Between two gears of a toy's spring motor an intermediate wheel is needed, only to reverse the direction. The driving wheel is cast zinc with 36 teeth, shifted by −0.35 module, and its axis is 10.66 mm away. The driven pinion is acetal with 15 teeth, shifted by +0.35, at 6.74 mm. Both have module 0.4 and a 20 degree pressure angle.

Measured from the motor's middle plane, the driver lies from 3.65 to 4.55 mm and the pinion from 2.95 to 4.55 mm. The wheel sits on its own 1.5 mm knurled steel shaft, against a collar at 4.55 mm. Another gear passes beneath it, up to 2.43 mm. Each mesh carries 3.2 N at most at about 75 rpm, indoors, with a drop of oil. The yearly number is 50,000.

The two centre distances settle the teeth: 0.4 × ((36 + 18)/2 − 0.35) = 10.66 mm and 0.4 × ((18 + 15)/2 + 0.35) = 6.74 mm. So the wheel has 18 teeth and no profile shift of its own.

It is moulded in nylon. The force is small enough for plastic: on the narrower mesh, 3.2/(0.9 × 0.4 × 0.31) gives about 29 N/mm² at the tooth root. Nylon is also a different plastic from the acetal pinion, and unlike plastics wear each other less.

The face is 1.6 mm wide, from 2.95 to 4.55 mm. That covers both neighbours fully and leaves 0.5 mm above the gear beneath. A plain disc is enough; a hub would only use up that gap.

The bore is 0.03 mm under the shaft for a press fit. It has a 0.3 mm chamfer on the side where the shaft enters, so the knurl starts straight and doesn't shave the plastic.

The part in CadQuery (millimetres):

```python
"""Idler. Turns the crank the way that walks the toy forward."""

from math import acos, cos, degrees, pi, radians, sin, tan
import cadquery as cq

FIT = 0.03                  # interference on knurls, flats and squares
END_PLAY = 0.15             # at each end
LEAD_IN = 0.3               # chamfer of shaft ends and bores
MOTOR_Y = 5.1
PIN_D = 1.5
COLLAR = (2.4, 0.4)
MODULE = 0.4
PRESSURE = 20
BACKLASH = 0.05
IDLER_TEETH = 18
IDLER_T = 1.6


def polar(radius, angle):
    return (radius * cos(radians(angle)), radius * sin(radians(angle)))


INSIDE = MOTOR_Y - END_PLAY
COLLAR_LEVEL = INSIDE - COLLAR[1]       # every wheel is pressed up to the collar of its shaft
IDLER_LEVEL = COLLAR_LEVEL - IDLER_T


def teeth(plane, count, shift, bore, module=MODULE):
    """An involute spur wheel with round roots, and a tooth on +x."""
    pitch = module * count / 2
    base, root, tip = pitch * cos(radians(PRESSURE)), pitch - module * (1.35 - shift), pitch + module * min(1.1 + shift, 1.2)
    involute = lambda r: tan(acos(base / r)) - acos(base / r)
    half = lambda r: degrees((module * (pi / 2 + 2 * shift * tan(radians(PRESSURE))) - BACKLASH) / (2 * pitch) + involute(pitch) - involute(r))
    middle = base + (tip - base) / 3
    wheel = plane.moveTo(*polar(base, -half(base)))
    for k in range(count):
        turn = 360 * k / count
        wheel = (
            wheel
            .threePointArc(polar(middle, turn - half(middle)), polar(tip, turn - half(tip)))
            .lineTo(*polar(tip, turn + half(tip)))
            .threePointArc(polar(middle, turn + half(middle)), polar(base, turn + half(base)))
            .threePointArc(polar(root, turn + 180 / count), polar(base, turn + 360 / count - half(base)))
        )
    return wheel.close().moveTo(0, 0).circle(bore / 2)


GEAR_BORE = PIN_D - FIT

idler = (
    teeth(cq.Workplane("XY", origin=(0, 0, IDLER_LEVEL)), IDLER_TEETH, 0, GEAR_BORE)
    .extrude(IDLER_T)
    # Chamfers the bore where the shaft enters.
    .faces(">Z")
    .edges(cq.selectors.NearestToPointSelector((0, 0, COLLAR_LEVEL)))
    .chamfer(LEAD_IN)
)

result = idler
```
